A quadcopter's receiver has a thin wire aerial that must lie across the tail, clear of metal.

Requirements, measured from the tail column's axis at the guard's top face, y to the rear:
- Aerial: 50 mm long, wire 1.2 mm thick, with a cap 3.4 mm across and 7.5 mm long at each end. The lead joins in the middle, where the body is thicker for 5.5 mm to each side.
- Hold the wire at two places, level and square to the flight direction, at least 15 mm behind the main plate, which ends at y 2.5.
- Reach no further than y 30.
- The column is 3.5 mm round and free above the guard. The piece goes on before the column is fitted.
- The guard's rear edge is 1.5 mm thick. From 3 mm to either side of the middle it is straight, at y 2.7.
- It must survive landing on its tail, and must not turn on the column.
- The aerial is replaceable without tools.
- 1,500 a year, and no printing of soft materials.

Anything that sticks out at the tail gets bent, so the fork is soft: TPU, moulded in one piece.

A collar 4.2 mm high with a 3.3 mm bore grips the 3.5 mm column. Friction alone could let it turn, so two lugs reach 1.4 mm down behind the guard's straight edge with 0.15 mm of play.

Two arms spread to x ±10.5, outside the aerial's thick middle and inside its caps. Each ends in an eye 9 mm across with a 3.8 mm hole, through which the 3.4 mm cap passes. Behind that hole lies a notch 1.16 mm across, with a mouth of about 0.8 mm. The 1.2 mm wire snaps back into it, and the aerial's thick middle keeps it from sliding out sideways.

The wire then lies at y 20.6, about 18 mm behind the plate. The eyes end at y 22.8. They are 3.5 mm thick, with 1.6 mm of material behind the notch.

CAD program (CadQuery, mm):

```python
"""Aerial fork. The origin is the aircraft's middle at the height of the guard's top face, y to the rear; the tail column's axis is at y 47.7."""

import cadquery as cq

TAIL_Y = 47.7
TAIL_FLANGE = (45.0, 50.4)
COLLAR_D, COLLAR_BORE, GRIP = 6.2, 3.3, 0.04  # the soft collar pushes over its column by hand; the notch is GRIP narrower than the wire
FORK_H, FORK_T, FORK_X, FORK_KNEE = 4.2, 3.5, 10.5, 63.5
KEY_X, KEY_W, KEY_H, KEY_PLAY = 4.3, 1.6, 1.4, 0.15  # two lugs behind the guard's tail keep the fork from turning
LOOP_Y, LOOP_Z, LOOP_D, LOOP_HOLE = 66.0, -3.7, 9.0, 3.8
AERIAL_D = 1.2
AERIAL_Y = LOOP_Y + LOOP_HOLE / 2 + 0.4

loop = (
    cq.Workplane("YZ", origin=(FORK_X, 0, 0))
    .moveTo(LOOP_Y, LOOP_Z)
    .circle(LOOP_D / 2)
    .extrude(FORK_T / 2, both=True)
    .polyline([(FORK_KNEE - 2, FORK_H), (FORK_KNEE - 1.5, LOOP_Z + 1), (LOOP_Y + 3.7, LOOP_Z + 2.4), (FORK_KNEE + 1, FORK_H)])
    .close()
    .extrude(FORK_T / 2, both=True)
    .moveTo(LOOP_Y, LOOP_Z)
    .circle(LOOP_HOLE / 2)
    .extrude(FORK_T, both=True, combine="cut")
    .moveTo(AERIAL_Y, LOOP_Z)
    .circle((AERIAL_D - GRIP) / 2)
    .extrude(FORK_T, both=True, combine="cut")
)
bar = (
    cq.Workplane("XY")
    .polyline([(0, TAIL_Y + 4.4), (0, TAIL_Y), (2.5, TAIL_Y - 1.5), (FORK_X + FORK_T / 2, FORK_KNEE - 2), (FORK_X - FORK_T / 2, FORK_KNEE)])
    .close()
    .extrude(FORK_H)
)
key = (
    cq.Workplane("XY")
    .moveTo(KEY_X, TAIL_FLANGE[1] + KEY_PLAY + KEY_W / 2)
    .rect(KEY_W, KEY_W)
    .extrude(-KEY_H)
)
arm = loop.union(bar).union(key)

collar = cq.Workplane("XY", origin=(0, TAIL_Y, 0)).circle(COLLAR_D / 2).extrude(FORK_H)
bore = cq.Workplane("XY", origin=(0, TAIL_Y, 0)).circle(COLLAR_BORE / 2).extrude(2 * FORK_H, both=True)
fork = collar.union(arm).union(arm.mirror("YZ")).cut(bore)

result = fork
```
